A thumb switches a toy quadcopter on through this button, which must be found by touch, never hold its switch down by itself, and take a push of 20 N. Measured up from the circuit board on the switch's axis, the switch has a 1.5 mm plunger whose top is at 1.6 mm and which travels 0.2 mm under 1.6 N; the shell above has a 6.5 mm hole whose rim falls from 6.0 mm at the front to 5.1 mm at the rear, and beneath it a cross pocket, 8.5 x 2.3 mm, with its ceiling at 4.1 mm. The button goes in from inside the shell, in dry use, and 300,000 are needed a year.

The cap is 6.2 mm across, which leaves 0.15 mm all round in the hole, and its top stands at 5.8 mm, proud of the sloping rim over all but its front quarter. Two ears, each 1 mm long and 2 mm wide, lie in the cross pocket, so the key can neither fall out nor turn. They stop 0.3 mm below the ceiling, and this float keeps the shell from pressing the key on its switch.

A central stem, 1.3 mm at its tip, meets the plunger. At 20 N it carries 20 / 1.33 = 15 MPa, well within ABS. The cap is hollow round the stem, with 0.9 mm side walls and a 1.1 mm top, to limit sink marks on the face.

A ring and bar, sunk 0.2 mm into the top, tell the thumb where it is. All of it draws straight up and down, so a two-plate mould does.

CAD program (FreeCAD, mm):

```python
"""Power key, centred on the switch's axis. z = 0 lies 20.1 mm below the top of the circuit board; the rear is toward +y."""

import FreeCAD as App
import Part
from FreeCAD import Vector
from math import radians, tan

KEYS = {"Power key": (10.7, 6.2, 25.9, 23.9), "Light key": (-6.4, 4.8, 26.3, 24.5)}
KEY_EAR = 1
KEY_EAR_W = 2
KEY_WALL = 0.9
KEY_STEM = 1.3
BOARD_Z, BOARD_T = 19.3, 0.8
BOARD_TOP = BOARD_Z + BOARD_T
SWITCH_H = 1.6


def rod(d, z0, z1, draft=0.0):
    """An upright round feature, d across at z0; with draft it narrows toward z1."""
    h = z1 - z0
    if draft:
        return Part.makeCone(d / 2, d / 2 - h * tan(radians(draft)), h, Vector(0, 0, z0))
    return Part.makeCylinder(d / 2, h, Vector(0, 0, z0))


def slab(x0, x1, y0, y1, z0, z1):
    return Part.makeBox(x1 - x0, y1 - y0, z1 - z0, Vector(x0, y0, z0))


name = "Power key"

_, d, top, seat = KEYS[name]
skirt_z = seat - KEY_WALL
part = rod(d, skirt_z, top)
part = part.makeFillet(0.4, [e for e in part.Edges if e.CenterOfMass.z > top - 0.01])
part = part.fuse(slab(-d / 2 - KEY_EAR, d / 2 + KEY_EAR, -KEY_EAR_W / 2, KEY_EAR_W / 2, skirt_z, seat)).removeSplitter()
part = part.cut(rod(d - 2 * KEY_WALL, skirt_z, top - 1.1, draft=2))
part = part.fuse(rod(KEY_STEM, BOARD_TOP + SWITCH_H, top - 1, draft=-1))  # stem on the switch
if name == "Power key":
    # the finger finds it by a moulded ring and bar
    floor = top - 0.2
    ring = rod(d - 1.4, floor, top).cut(rod(d - 2.4, floor, top))
    ring = ring.cut(slab(-1.9 / 2, 1.9 / 2, 0, d / 2, floor, top))
    bar = slab(-0.5 / 2, 0.5 / 2, d / 4 - 2.2 / 2, d / 4 + 2.2 / 2, floor, top)
    part = part.cut(ring).cut(bar)

result = part.removeSplitter()
Part.show(result)
```
